A 3 V motor in a palm-sized actuator drives its first reduction through this pinion. Distances run forward from the motor's front face.

- Shaft: 1 mm, ending at 3.0 mm, with a knurl of about 1.09 mm across its crests from 1.5 to 2.9 mm. The motor's nose ends at 0.7 mm.
- Mating wheel: 46 teeth, module 0.3, 20°, profile shift -0.3, centres 8.25 mm apart. Its teeth lie between 1.4 and 2.4 mm, and it is slid on from the front after the pinion is in place.
- Reduction: 9 to 46.
- Openings round it: 4.05 mm from 0 to 1.1 mm, which it must pass through on the motor, and 4.2 mm from 2.6 mm on.
- Torque: 0.8 mN m at stall; speed up to 18,000 rpm; greased.
- The pinion must not slip or work loose within 10,000 press cycles.
- Quantity: 200,000 a year.

Tooth load is small: 0.8 mN m on a 1.35 mm pitch radius is 0.6 N. The grip on the shaft decides the material. Only 0.56 mm of wall remains between bore and tooth root, and it must hold a knurl under lasting stress. Brass does that without the creep of a moulded plastic hub. It also turns and hobs cleanly, with the teeth cut true to the bore.

The nine teeth have a profile shift of +0.3. That reduces undercut and thickens their roots, and it matches the wheel's -0.3 at the given centres.

The pinion is 2.1 mm long and spans 0.9 to 3.0 mm on the shaft, so it covers the whole knurl and the wheel with room at both sides. A small countersink at the rear of the 1 mm bore starts it on the shaft. At the front the teeth are chamfered 0.3 mm, so that the wheel slides into mesh.

The model, in FreeCAD:

```python
"""Motor pinion. z points forward; z = 0 is the pinion's front face, 3.0 mm ahead of the motor's, and the teeth run back from it."""

from math import acos, cos, pi, radians, sin, tan

import FreeCAD as App
import Part
from FreeCAD import Vector

LEAD_IN = 0.3
PRESSURE_ANGLE, SHIFT, BACKLASH, TOOTH_ROOT_R = 20, 0.3, 0.15, 0.3  # pinions shifted out, wheels in; backlash and root radius in modules
STAGES = [(0.3, 9, 46), (0.3, 11, 45), (0.3, 11, 44), (0.5, 10, 30)]  # module, pinion, wheel
PINION_W, PINION_BORE, PINION_LEAD_IN = 2.1, 1, 0.15


def polar(r, angle):
    return Vector(r * cos(angle), r * sin(angle), 0)


def tangent_arc(start, end, tangent):
    """Arc from start to end that leaves start along tangent."""
    chord = end - start
    middle = Vector(tangent).normalize() + Vector(chord).normalize()
    return Part.Arc(start, start + middle * (chord.Length / middle.Length**2), end)


def gear_outline(module, teeth, shift):
    """Involute spur gear with rounded roots and one tooth on +x."""
    alpha, pitch = radians(PRESSURE_ANGLE), module * teeth / 2
    base, root, tip = pitch * cos(alpha), pitch + module * (shift - 1.25), pitch + module * (shift + 1)
    form = root + TOOTH_ROOT_R * module
    start = max(base, form)

    def flank_angle(r, side, k):
        roll = acos(min(base / r, 1))
        half = (pi / 2 + 2 * shift * tan(alpha) - BACKLASH / 2) / teeth + tan(alpha) - alpha - tan(roll) + roll
        return side * half + 2 * pi * k / teeth

    def flank(r, side, k):
        return polar(r, flank_angle(r, side, k))

    def foot(side, k):
        return polar(root, flank_angle(form, side, k) + side * (form - root) / root)

    outline = []
    for k in range(teeth):
        for side in (-1, 1):
            outline.append(Part.Arc(*(flank(r, side, k) for r in (start, (start + tip) / 2, tip))))
            if form < base:
                outline.append(Part.LineSegment(flank(form, side, k), flank(base, side, k)))
            outline.append(tangent_arc(foot(side, k), flank(form, side, k), foot(side, k) - foot(-side, k + side)))
        outline.append(Part.LineSegment(flank(tip, -1, k), flank(tip, 1, k)))
        outline.append(Part.LineSegment(foot(1, k), foot(-1, k + 1)))
    edges = Part.sortEdges([curve.toShape() for curve in outline])[0]
    return Part.Face(Part.Wire(edges))


def tooth_chamfer(tip_r, size):
    """What is taken off the ends of teeth, at z = 0, so that they slide into mesh."""
    bottom = Vector(0, 0, -2 * size)
    ring = Part.makeCylinder(tip_r + size, 2 * size, bottom)
    return ring.cut(Part.makeCone(tip_r + size, tip_r - size, 2 * size, bottom))


module, teeth, _ = STAGES[0]
pinion = gear_outline(module, teeth, SHIFT).extrude(Vector(0, 0, -PINION_W))

back = Vector(0, 0, -PINION_W)
pinion = pinion.cut(Part.makeCylinder(PINION_BORE / 2, PINION_W, back))
pinion = pinion.cut(Part.makeCone(PINION_BORE / 2 + PINION_LEAD_IN, PINION_BORE / 2, PINION_LEAD_IN, back))

# turned half a tooth, so that the cone's seam lies in a gap
chamfer = tooth_chamfer(module * (teeth / 2 + 1 + SHIFT), LEAD_IN)
chamfer.rotate(Vector(0, 0, 0), Vector(0, 0, 1), 180 / teeth)
pinion = pinion.cut(chamfer)

result = pinion
Part.show(result)
```
